Floor and side walls of a closed box that keeps batteries and controls dry under a sprayer's tank.

- Datum: x back from the deck's front face, y from the machine's middle, z up from the ground.
- Posts stand each side with inner faces at y ±250; the box is joined to them.
- Above: a 1.5 mm roof whose underside is at z 408.5. Below: axle tubes reach up to z 210.
- Front: a frame 8 mm thick and 496 mm wide, starting at x 5. Rear: a closing plate at x 745.
- Two trays are held by M6 screws from below, at x 78 and 456, y -190 and -30; and at x 75.5 and 654.5, y 71 and 181. Bars under the second tray run along y 71 and 181.
- A lamp lead enters each side through an M16 gland at x 85, z 383.
- Load: 23 kg, jolts to 5 g.
- Hosing, mud, condensation.
- 400 needed yearly.

One sheet bent into a U gives floor and both walls with no seam along the bottom, where water would stand. It is 2 mm S235, laser cut with all its holes and bent twice to a 2 mm inside radius.

The outside width is 500 mm, so the walls meet the posts directly. The floor's underside is at z 240, which leaves 30 mm above the axle tubes. The walls end at z 408.5 under the roof.

The 1.1 kN jolt does not rest on bare sheet alone: the tray bars and the 168 mm walls stiffen the floor lengthwise. Eight 6.6 mm holes pass the tray screws, and a 16.5 mm hole in each wall takes a lamp gland. Condensation will form in any closed steel box, so four 6 mm holes near the corners let it drain.

The model, in CadQuery:

```python
"""Hull pan."""

import cadquery as cq

SIDES = (-1, 1)  # left, right
CLEAR = {3: 3.4, 4: 4.5, 5: 5.5, 6: 6.6, 8: 9, 10: 11, 12: 13, 16: 17}  # clearance holes, ISO 273
DECK_TOP = 450
TUBE = 40
DECK_UNDER = DECK_TOP - TUBE
HULL_HALF, HULL_Z, HULL_T = 250, 240, 2
HULL_X1 = 745
ROOF_T = 1.5
HULL_TOP = DECK_UNDER - ROOF_T
PANEL_T = 3
PANEL_GAP = 2
HULL_X0 = PANEL_T + PANEL_GAP
WEEP_D, WEEP_X, WEEP_Y = 6, (40, 725), 236  # drain holes in the hull's corners
TRAY_FOOT = 26
FRONT_TRAY_X = (94, 440)
FRONT_TRAY_BOLTS = [(x + s * (TRAY_FOOT - 10), y) for s, x in zip(SIDES, FRONT_TRAY_X) for y in (-190, -30)]
BATTERY_X = 365
BATTERY_Y = 126
STARTER_L = 87
PACK_L = 440
RUNNER_Y = 55
PAD_GAP = 4
STRAP_FOOT = 36
STRAP_HALF = (STARTER_L + PACK_L) / 2 + PAD_GAP
STRAP_STUD_X = STRAP_HALF + STRAP_FOOT - 14
BATTERY_TRAY_BOLTS = [(BATTERY_X + s * STRAP_STUD_X, BATTERY_Y + t * RUNNER_Y) for s in SIDES for t in SIDES]
LAMP_GLAND = (85, 383)

hull = (
    cq.Workplane("XY", origin=(HULL_X0, -HULL_HALF, HULL_Z))
    .box(HULL_X1 - HULL_X0, 2 * HULL_HALF, HULL_TOP - HULL_Z, centered=False)
    .edges("|X and <Z")
    .fillet(2 * HULL_T)
    .faces("<X or >X or >Z")
    .shell(-HULL_T)
)

hull = hull.cut(
    cq.Workplane("XZ", origin=(LAMP_GLAND[0], 0, LAMP_GLAND[1]))
    .circle(16.5 / 2)
    .extrude(HULL_HALF, both=True)
)

for d, places in (
    (CLEAR[6], FRONT_TRAY_BOLTS + BATTERY_TRAY_BOLTS),
    (WEEP_D, [(x, s * WEEP_Y) for x in WEEP_X for s in SIDES]),
):
    hull = hull.cut(
        cq.Workplane("XY", origin=(0, 0, HULL_Z))
        .pushPoints(places)
        .circle(d / 2)
        .extrude(HULL_T)
    )

result = hull
```
